A server's rear wall holds its expansion cards and lets the hot air out. Datum: centre line, chassis front, underside (x, y, z; mm). Yearly need: 3,000.

- Floor top z = 1.2; 3.3 rivet holes at y = 762, x = −135, 25, 170.
- Side walls' inner faces x = ±217.8; rivets at y = 750, z = 89.
- Rear rail: front face y = 791; rivets at z = 131.7, same x as the floor's.
- Supply cage: 42.5 wide, centred on x = −184, passes through from z = 3.7 upwards.
- Fourteen card brackets, 18.42 wide and 0.8 thick, against the face y = 772. Centres: x = −68.1, 6.4, 80.9, 155.4, each with two more at −20.32 steps; also 180.58 and 200.9. Flange seat z = 124.7; M3 screw 9.21 towards +x and 5.08 behind the face. Tips, 10.2 wide, end at z = 4.7 and need holding.
- Three ports: 17 square openings at x = −142.15, z = 34, 66, 98.

One sheet of 1 mm galvanised steel does all of this, punched on a turret and bent on a press brake.

From the floor it rises at y = 772 to 773, steps back 18 mm as a ledge for the bracket flanges, and turns up against the rear rail. A foot and two side flanges, which reach forward to y = 743, take the rivets.

The ledge is too thin for an M3 thread, so each screw hole is drawn down into a collar, which gives 2 mm of thread. Each bracket's tip drops behind a loop pressed 2 mm inwards from the sheet.

Behind every bracket is a window of 12 × 92 mm. It is narrower than the bracket, so 3.2 mm of wall backs each edge. Nine columns of 5 mm square holes use the spaces beside the brackets. The supply notch is 42.9 wide, 0.2 mm clear on each side.

CAD program (FreeCAD, mm):

```python
"""Rear wall."""

import math

import FreeCAD as App
import Part
from FreeCAD import Vector

WIDTH, HEIGHT, DEPTH = 438, 176, 793
BASE_T = 1.2
SHEET = 1.0
OUT = WIDTH / 2
IN = OUT - BASE_T
RIVET_HOLE = 3.3
REAR_RIVET = (750, 89)
VENT, VENT_PITCH = (5, 5), 6.2
PCB = 1.6
BOARD_Z = 14
BOARD_T = 2.4
BOARD_TOP = BOARD_Z + BOARD_T
SLOT_PITCH, GPU_PITCH, SLOT_Y = 20.32, 74.5, 683
GPU_X = [-61 + i * GPU_PITCH for i in range(4)]
SLOT_X = GPU_X + [208 - SLOT_PITCH, 208]
REAR_Y, LEDGE_Z, VENT_Y = SLOT_Y + 89, BOARD_TOP + 108.3, DEPTH - 2 * SHEET
COVER_X = [x - 7.1 - i * SLOT_PITCH for x in GPU_X for i in (2, 1, 0)] + [x - 7.1 for x in SLOT_X[4:]]
COVER_W = 18.42
COVER_LOOP = dict(z=9, l=17, w=3, h=2)
COVER_SCREW = (COVER_W / 2, 5.08)
VENT_Z = [LEDGE_Z - 57 + VENT_PITCH * i for i in range(-7, 8)]
WALL_VENT_X = [-128.2, -122, 168] + [x + 9.8 + s * VENT_PITCH / 2 for x in GPU_X[:3] for s in (-1, 1)]  # beside the brackets
LEDGE_RIVETS = [(x, LEDGE_Z + 7) for x in (-135, 25, 170)]
PSU_W = 40
PSU_X = -184
PSU_PITCH = 75
FLOOR_RIB = dict(l=210, w=20, r=3, h=2.5)
PSU_Z = [BASE_T + FLOOR_RIB["h"] + 0.25 + i * PSU_PITCH for i in range(2)]
PSU_HALF = PSU_W / 2 + 0.25
FLOOR_RIVETS = [(x, REAR_Y - 10) for x in (-135, 25, 170)]
IO_X = PSU_X + PSU_HALF + 12
IO_PORTS = (34, 66, 98)

back = REAR_Y + SHEET
z, l, w, h = COVER_LOOP.values()
r, R = SHEET, 2 * SHEET  # inside and outside of a bend


def profile(corners):
    """Face from (point, radius) pairs, with right angles at the rounded corners."""
    edges = []
    for i, (point, radius) in enumerate(corners):
        next_point, next_radius = corners[(i + 1) % len(corners)]
        before = (corners[i - 1][0] - point).normalize()
        after = (next_point - point).normalize()
        end = point + after * radius
        if radius:
            middle = point + (before + after) * (radius * (1 - math.sqrt(0.5)))
            edges.append(Part.Arc(point + before * radius, middle, end).toShape())
        edges.append(Part.LineSegment(end, next_point - after * next_radius).toShape())
    return Part.Face(Part.Wire(edges))


def window(x, z, width, height):
    """Cutter through the wall, centred on x and z."""
    return Part.makeBox(width, SHEET, height, Vector(x - width / 2, REAR_Y, z - height / 2))


# floor flange, wall, ledge and upper lip
section = [
    (REAR_Y - 17, BASE_T, 0),
    (back, BASE_T, R),
    (back, LEDGE_Z - SHEET, r),
    (VENT_Y, LEDGE_Z - SHEET, R),
    (VENT_Y, LEDGE_Z + 13, 0),
    (VENT_Y - SHEET, LEDGE_Z + 13, 0),
    (VENT_Y - SHEET, LEDGE_Z, r),
    (REAR_Y, LEDGE_Z, R),
    (REAR_Y, BASE_T + SHEET, r),
    (REAR_Y - 17, BASE_T + SHEET, 0),
]
wall = profile([(Vector(-(IN - 3), y, v), b) for y, v, b in section]).extrude(Vector(2 * (IN - 3), 0, 0))

# side flanges
section = [
    (IN, REAR_RIVET[0] - 7, 0),
    (IN, back, R),
    (-IN, back, R),
    (-IN, REAR_RIVET[0] - 7, 0),
    (-IN + SHEET, REAR_RIVET[0] - 7, 0),
    (-IN + SHEET, REAR_Y, r),
    (IN - SHEET, REAR_Y, r),
    (IN - SHEET, REAR_RIVET[0] - 7, 0),
]
sides = profile([(Vector(x, y, 6), b) for x, y, b in section]).extrude(Vector(0, 0, 104 - 6))
wall = wall.fuse(sides).removeSplitter()

# power supply notch
notch_z = PSU_Z[0] - 0.25
notch_w = 2 * (PSU_HALF + SHEET) + 0.4
notch = Part.makeBox(notch_w, VENT_Y - REAR_Y, HEIGHT - notch_z, Vector(PSU_X - notch_w / 2, REAR_Y, notch_z))
wall = wall.cut(notch)

# bracket windows, vents and ports
windows = [window(x, VENT_Z[7], 12, 92) for x in COVER_X]
windows += [window(x, v, *VENT) for x in WALL_VENT_X for v in VENT_Z]
windows += [window(IO_X + PCB + 8, p, 17, 17) for p in IO_PORTS]
wall = wall.cut(windows)

loops = []
for x in COVER_X:  # a loop for each bracket's tip
    points = [(-l / 2, 0), (-l / 2 + h, -h), (l / 2 - h, -h), (l / 2, 0), (-l / 2, 0)]
    outline = Part.makePolygon([Vector(x + a, REAR_Y + b, z - w / 2) for a, b in points])
    loops.append(Part.Face(outline).extrude(Vector(0, 0, w)))
wall = wall.fuse(loops).cut([loop.translated(Vector(0, SHEET, 0)) for loop in loops])

# Extruded holes, tapped M3.
screws = [(x + COVER_SCREW[0], REAR_Y + COVER_SCREW[1]) for x in COVER_X]
collars = [Part.makeCylinder((3 + SHEET) / 2, 1, Vector(x, y, LEDGE_Z - SHEET - 1)) for x, y in screws]
taps = [Part.makeCylinder(3 / 2, 1 + SHEET, Vector(x, y, LEDGE_Z - SHEET - 1)) for x, y in screws]
wall = wall.fuse(collars).cut(taps)

# rivet holes
rivets = [Part.makeCylinder(RIVET_HOLE / 2, 2 * OUT, Vector(-OUT, *REAR_RIVET), Vector(1, 0, 0))]
rivets += [
    Part.makeCylinder(RIVET_HOLE / 2, SHEET, Vector(x, VENT_Y, v), Vector(0, -1, 0)) for x, v in LEDGE_RIVETS
]
rivets += [Part.makeCylinder(RIVET_HOLE / 2, 3, Vector(x, y, 0)) for x, y in FLOOR_RIVETS]
wall = wall.cut(rivets)

result = wall
Part.show(result)
```
